A cleaning roller spins on a fixed pin at its free end. The pin comes away with its end plate when the roller is changed.

Requirements, measured along the roller's axis from the plate's inner face:

- Plate: 4 mm thick, with a 5.5 mm hole on the axis, reached from outside.
- Roller end at 3 mm. Its ball bearing, 10 x 22 x 6, starts at 7 mm; the inner ring is 13.8 mm across.
- Behind the bearing the roller has a 16 mm bore, down to 21 mm from the plate.
- The roller, with its bearing, can slide up to 3 mm further from the plate.
- Until the pin is in, the roller hangs on a drive hexagon 370 mm from the bearing, which has 0.2 mm of play over 15 mm of length. The roller can be reached from below.
- The plate is pushed on without sight of the bearing, and must draw off by hand.
- Radial load up to 78 N; 500 or 1,500 rpm at the bearing.
- Constantly wet, with cleaner and grit.
- 3,000 a year.

The pin has to reach a recessed bearing, stand in water and slide in and out by hand. It is turned from 303 stainless, which machines freely.

A 13 mm shank, 7 mm long, bridges the gap and the recess. Its shoulder is smaller than the 13.8 mm inner ring, so it can't rub on the seal or the outer ring.

The seat is 9.98 mm across, which slips into the 10 mm bearing with 0.02 mm of play. It is 10 mm long, 4 mm more than the bearing, which so stays on it when the roller slides by 3 mm. Then a 2 mm cone narrows to 8 mm and finds the bore unseen, but only from within 1 mm of its axis. The loose roller can hang 0.2 / 15 x 370 = 5 mm low, so a hand must lift its end from below while the plate is pushed on. The whole pin is 19 mm long, and stops 2 mm short of the bottom of the roller's bore.

An M5 thread runs right through. One screw from outside pulls the wide end flat against the plate. That face is cut in a second set-up. With the bearing's middle at most 13 mm from the plate, 78 N gives 1.0 N m.

CAD program (build123d, mm):

```python
"""Idler pin."""

from build123d import *

def outline(points, plane=Plane.XY):
    """A face through (u, v) corners; (u, v, r) is rounded."""
    with BuildSketch(plane) as sketch:
        Polygon(*[p[:2] for p in points], align=None)
        for u, v, r in (p for p in points if len(p) == 3):
            fillet(sketch.vertices().sort_by_distance((u, v, 0))[0], r)
    return sketch.sketch.face()


def turned(profile):
    """The solid of an (r, z) outline about z."""
    return Solid.revolve(outline(profile, Plane.XZ), 360, Axis.Z)


IDLER_SHOULDER = 7
IDLER_PIN = [(6.5, 0), (6.5, IDLER_SHOULDER), (4.99, IDLER_SHOULDER), (4.99, IDLER_SHOULDER + 10), (4, IDLER_SHOULDER + 12)]

with BuildPart() as pin:
    add(turned([(2.5, 0), *IDLER_PIN, (2.5, IDLER_PIN[-1][1])]))

result = pin.part
```
